When a motor's holding brake closes, its springs press a 38 mm friction disc with 150 N against this fixed plate, which takes about 0.9 N m from it. The plate stands on three tubular spacers of 4.5 mm diameter, at 22 mm radius and 90, 210 and 330 degrees, each with an M2.5 screw through it, and the disc's turning boss, 26.5 mm in diameter, passes through its middle. From the spacers' ends there are 5.9 mm of free height for plate and 2.5 mm screw heads, in a housing of 53 mm bore; 8,000 a year are needed.

This is a flat ring that must stay flat, so I blank it from DC01 sheet, with bore and outside cut in one stroke of a compound die, and plate it with nickel against rust.

The bore is 27.3 mm, 0.4 mm clear of the boss all round, which leaves the disc a friction face from 13.65 to 19 mm radius. The outside is 48.85 mm, about 2 mm clear of the housing.

The disc presses at 16.3 mm mean radius and the spacers stand at 22, so the ring is twisted by 150 × 5.7 / 2π = 136 N mm. At 2.5 mm thickness that makes about 17 MPa, even through a screw hole, and bending between the three spacers adds a similar amount. The thickness is there for stiffness.

Only 1 mm of metal lies between each 2.9 mm hole and the rim. A punch would bulge it, so the three holes are drilled.

The part in CadQuery (millimetres):

```python
"""Brake end plate."""

from math import cos, radians, sin
import cadquery as cq

CLEAR = {2.5: 2.9, 3: 3.4, 4: 4.5}
BRAKE_D = 48.85
BRAKE_SCREW_R = 22
END_PLATE_T = 2.5
END_PLATE_BORE = 27.3
SPACER_ANGLES = (90, 210, 330)


def polar(r, angle):
    return r * cos(radians(angle)), r * sin(radians(angle))


result = (
    cq.Workplane("XY")
    .circle(BRAKE_D / 2)
    .circle(END_PLATE_BORE / 2)
    .pushPoints([polar(BRAKE_SCREW_R, angle) for angle in SPACER_ANGLES])
    .circle(CLEAR[2.5] / 2)
    .extrude(END_PLATE_T)
)
```
